- Stays on a laser scanner and slides with it, from behind, into a neck under a survey drone. Crews do this by hand in the field.
- Datum: the neck's underside, z up; y to the rear from the neck's middle.
- The neck is 56 mm long. Its dovetail groove is 5.1 mm deep with 60° flanks, for a 30 mm tongue with 0.1 mm of play. Over its last 10 mm at the rear it flares by 2 mm a side. A pin closes it at y -24.
- A captive M6 knob screws into the neck's rear face at z 13, with 16 mm from its head to the neck. Collar 9.3 × 4 mm; a 2 mm keeper pin crosses 7 mm under the head, 3.3 mm off axis.
- Scanner top: M4 threads, 9 mm deep, at x ±6.5, y 20 and -8. Raised panels leave 50 mm between them.
- Load: 4 kg, and three times that on landing.
- 100 a year.

The load is small, 118 N on landing. What matters is that tired hands find the groove and the scanner then sits with hardly any play.

The piece is milled from 6061, tongue and base in one. The tongue is 5 mm high and 30 mm wide at its top. Its first 12 mm narrow by 2.5 mm a side. With the groove's flare, it catches even when held 4.5 mm off centre. Between taper and flare, 27 mm of close fit remain.

A lug behind, 12 mm wide, meets the neck's rear face and sets the end position. It is 16 mm long and bored for the knob's collar, with a cross hole for the keeper.

The base is 44 mm wide, which clears the panels, and 11 mm thick, with a round front. The scanner's four screws go in from above. Their heads sink 6 mm, so they stay below the tongue's top and out of the groove's way.

The part in build123d (millimetres):

```python
"""Payload shoe."""

from math import radians, tan
from build123d import *

M4_CLEAR = 4.5
LEAD_IN = 0.5
LUG_W = 12
LUG_L = 16
LOCK_CLEAR = 6.4
KNOB_COLLAR = (9.3, 4)
LOCK_SEAT = (KNOB_COLLAR[0] + 0.2, KNOB_COLLAR[1] + 0.5)
KEEPER, KEEPER_AT, KEEPER_OFFSET = (2, 10), 7, 3.3  # a spring pin beside the knob's neck keeps it in the lug
NECK = (50, 56)
NECK_LOW = -132
DOVETAIL, DOVETAIL_ANGLE, DOVETAIL_PLAY = (30, 5), 60, 0.1
TONGUE_FRONT = -21
TONGUE_TAPER = (12, 2.5)
SHOE_W, SHOE_FRONT, SHOE_LOCK_Z = 44, -50, 13
SHOE_SEAT = (8, 6)  # the screws' counterbore
SHOE_SCREWS = [(s * 6.5, y) for s in (1, -1) for y in (20, -8)]
CASE_TOP = -143
HIGH = (Align.CENTER, Align.CENTER, Align.MAX)
ALONG_Y = Rot(-90, 0, 0)


def block(x, y, z, mode=Mode.ADD):
    with Locations((sum(x) / 2, sum(y) / 2, sum(z) / 2)):
        Box(abs(x[1] - x[0]), abs(y[1] - y[0]), abs(z[1] - z[0]), mode=mode)


def area(x, y, mode=Mode.ADD):
    with Locations((sum(x) / 2, sum(y) / 2)):
        Rectangle(abs(x[1] - x[0]), abs(y[1] - y[0]), mode=mode)


def bore(d, depth, lead_in=0):
    Cylinder(d / 2, depth, align=HIGH, mode=Mode.SUBTRACT)
    if lead_in:
        Cone(d / 2, d / 2 + lead_in, lead_in, align=HIGH, mode=Mode.SUBTRACT)


def cross_hole(d, length):
    Cylinder(d / 2, length, rotation=(90, 0, 0), mode=Mode.SUBTRACT)


def lock_way():
    """The holes of a lug for its captive knob; x points down."""
    bore(*LOCK_SEAT, LEAD_IN)
    bore(LOCK_CLEAR, LUG_L)
    with Locations((KEEPER_OFFSET, 0, -KEEPER_AT)):
        cross_hole(KEEPER[0], LUG_W + 2)


def mirrored(side):
    return [*side, *[(-x, y) for x, y in reversed(side)]]


SHOE_T, SHOE_BACK = NECK_LOW - CASE_TOP, NECK[1] / 2 + LUG_L
TONGUE_ROOT, GROOVE_ROOT = [DOVETAIL[0] / 2 + play - (DOVETAIL[1] + play) / tan(radians(DOVETAIL_ANGLE)) for play in (0, DOVETAIL_PLAY)]
TONGUE_FLANK = [(TONGUE_ROOT - TONGUE_TAPER[1], TONGUE_FRONT), (TONGUE_ROOT, TONGUE_FRONT + TONGUE_TAPER[0]), (TONGUE_ROOT, SHOE_BACK)]


def dovetail(flank, high):
    """A dovetail with square ends, from the plan of its right flank at the root."""
    with BuildPart() as piece:
        with BuildSketch():
            Polygon(*mirrored(flank), align=None)
        extrude(amount=high, taper=DOVETAIL_ANGLE - 90)
        block((-NECK[0], NECK[0]), (flank[0][1], flank[-1][1]), (0, high), Mode.INTERSECT)
    return piece.part


with BuildPart() as shoe:
    add(dovetail(TONGUE_FLANK, DOVETAIL[1]))
    with BuildSketch():
        area((-SHOE_W / 2, SHOE_W / 2), (SHOE_FRONT + SHOE_W / 2, SHOE_BACK))
        with Locations((0, SHOE_FRONT + SHOE_W / 2)):
            Circle(SHOE_W / 2)
    extrude(amount=-SHOE_T)
    block((-LUG_W / 2, LUG_W / 2), (NECK[1] / 2, SHOE_BACK), (0, SHOE_LOCK_Z + LUG_W / 2))  # the lock's lug
    with Locations(Pos(0, SHOE_BACK, SHOE_LOCK_Z) * ALONG_Y * Rot(0, 0, 90)):
        lock_way()
    with Locations(*[(x, y, DOVETAIL[1]) for x, y in SHOE_SCREWS]):
        bore(M4_CLEAR, SHOE_T + DOVETAIL[1])
        bore(*SHOE_SEAT)

result = shoe.part
```
